A holding brake's friction disc must turn with the motor shaft yet slide freely along it by a fraction of a millimetre. This part joins the two.

The disc is 6 mm thick, of brittle friction material, with a 30.15 mm square hole whose corners are rounded to 2 mm. The shaft seat is 16.99 mm in diameter and 12 mm long, between a shoulder and a circlip. It has a 5 × 5 × 10 key with rounded ends, whose top lies 10.5 mm from the axis.

The brake is already mounted when this part is slid on from behind, through a 40 mm hole and into the disc. It holds 9 N m; above that the disc slips. Running is dry, up to 2,500 rpm. Three thousand are wanted each year.

The disc's hole asks for a square of 30 mm, which leaves 0.15 mm to slide. Its corners are turned off to 38 mm. That clears the hole's rounded corners and lets the hub pass the 40 mm opening. Each flat is still 23 mm long, so 9 N m press the disc with about 190 N near the end of each flat.

The hub is turned from C45, milled square and broached for the key. The bore is 17.02, an easy slide on the seat, and the length is 12, from shoulder to circlip. The keyway reaches 10.8 from the axis, clear of the key's top, and leaves 4.2 mm of steel under the flat.

The key is the hardest-worked place: 9 N m at 8.5 mm radius is 1,060 N on about 5 × 2 mm, or 106 MPa, which C45 bears. A 0.5 mm chamfer at the leading end guides the square into the disc.

The part in FreeCAD (millimetres):

```python
"""Brake hub."""

import FreeCAD as App
import Part
from FreeCAD import Vector

HUB_L, HUB_D, HUB_FLATS, HUB_BORE, HUB_EDGE = 12, 38, 30, 17.02, 0.5
HUB_KEYWAY_W = 5  # DIN 6885
HUB_KEYWAY_TO = 10.8


def block(x0, x1, y0, y1, z0, z1):
    return Part.makeBox(x1 - x0, y1 - y0, z1 - z0, Vector(x0, y0, z0))


def make_chamfered_ring(inside, outside, length, c):
    ring = Part.makeCylinder(outside / 2, length).cut(Part.makeCylinder(inside / 2, length))
    return ring.makeChamfer(c, [e for e in ring.Edges if isinstance(e.Curve, Part.Circle)])


part = block(-HUB_FLATS / 2, HUB_FLATS / 2, -HUB_FLATS / 2, HUB_FLATS / 2, 0, HUB_L)
part = part.makeChamfer(HUB_EDGE, [e for e in part.Edges if e.CenterOfMass.z > HUB_L - 0.01])
part = part.common(make_chamfered_ring(HUB_BORE, HUB_D, HUB_L, HUB_EDGE))
part = part.cut(block(0, HUB_KEYWAY_TO, -HUB_KEYWAY_W / 2, HUB_KEYWAY_W / 2, 0, HUB_L))

result = part
Part.show(result)
```
